A magnet ring, 15.5 × 29 × 1 mm and 2.6 g, has to turn with a robot joint's output tube at 30 rpm, 0.4 mm from a sensor chip in front of it, and this hub carries it. The tube's shoulder is the datum: ahead of it the tube measures 8.59 mm, behind it 7.99, and the ring's front face must lie 3.9 mm ahead with nothing standing past it. A circuit board with a 13.6 mm bore, fitted afterwards, surrounds the hub from 1.2 mm ahead up to the datum, and a bearing begins 1.1 mm behind. The hub slides on from the rear and must come off again for service; 1,500 are needed a year.

With 2.6 g to carry at 30 rpm strength hardly matters, and position does. A lip 0.5 mm thick with an 8.1 mm bore stops on the tube's shoulder, so one turned length sets the sensor's gap. The main bore is 8.6 mm, 0.01 mm over the tube, to keep the ring centred.

The ring sits on a 15.48 mm pilot, only 0.8 mm long so that it stays behind the ring's front face, and is bonded against a 19 mm rim. Behind it the hub narrows to a 12.8 mm boss, 0.4 mm clear of the board's bore.

An M2 cross thread in that boss takes a set screw, 1.1 mm ahead of the datum, with 2.1 mm of wall to hold it. It has to be tightened before the board goes on, and it lets the hub off again. I turn the hub from 6061, bore and ring seat in one chucking.

CAD program (build123d, mm):

```python
"""Output encoder hub. z = 0 is its front end and +z points to the rear; the tube's shoulder, the datum, lies at z = 3.7."""

from build123d import *

EDGE, LEAD_IN = 0.2, 0.3
PILOT_PLAY = 0.02
M2 = 2
TUBE_D = 8.6
CODE_RING = (15.5, 29, 1)
CODE_PILOT_L = 0.8
OUTPUT_HUB_D, OUTPUT_HUB_L, OUTPUT_HUB_RIM_T, OUTPUT_BOSS_D, OUTPUT_SET = 19, 4.2, 0.6, 12.8, 2.6
OUTPUT_LIP_D, OUTPUT_LIP_T = 8.1, 0.5  # it stops on the tube's shoulder
OUTPUT_LIP = OUTPUT_HUB_L - OUTPUT_LIP_T
CODE_PILOT_D = CODE_RING[0] - PILOT_PLAY
OUTPUT_HUB_RIM = CODE_PILOT_L + OUTPUT_HUB_RIM_T
OUTPUT_HUB_OUT = [
    (CODE_PILOT_D, 0, EDGE), (CODE_PILOT_D, CODE_PILOT_L), (OUTPUT_HUB_D, CODE_PILOT_L), (OUTPUT_HUB_D, OUTPUT_HUB_RIM),
    (OUTPUT_BOSS_D, OUTPUT_HUB_RIM), (OUTPUT_BOSS_D, OUTPUT_HUB_L, EDGE)]
OUTPUT_HUB_IN = [(TUBE_D, 0, LEAD_IN), (TUBE_D, OUTPUT_LIP), (OUTPUT_LIP_D, OUTPUT_LIP), (OUTPUT_LIP_D, OUTPUT_HUB_L)]


def corners(outside, inside):
    """The (radius, z) corners round a turned piece's half section, with its chamfers cut."""
    loop = [*outside, *reversed(inside)]
    points = [Vector(p[0] / 2, p[1]) for p in loop]
    result = []
    for k, (point, given) in enumerate(zip(points, loop)):
        beside = (points[k - 1], points[(k + 1) % len(loop)])
        result += [point + (p - point).normalized() * given[2] for p in beside] if len(given) > 2 else [point]
    return [(p.X, p.Y) for p in result]


def half_section(outside, inside):
    with BuildSketch(Plane.XZ) as sketch:
        Polygon(*corners(outside, inside), align=None)
    return sketch.sketch


def from_side(d, z):
    """The plane for a hole that enters the diameter d from +x."""
    return Plane((d / 2, 0, z), x_dir=(0, 1, 0), z_dir=(1, 0, 0))


with BuildPart() as hub:
    revolve(half_section(OUTPUT_HUB_OUT, OUTPUT_HUB_IN))
    with Locations(from_side(OUTPUT_BOSS_D, OUTPUT_SET)):
        Hole(M2 / 2, OUTPUT_BOSS_D / 2)

result = hub.part
```
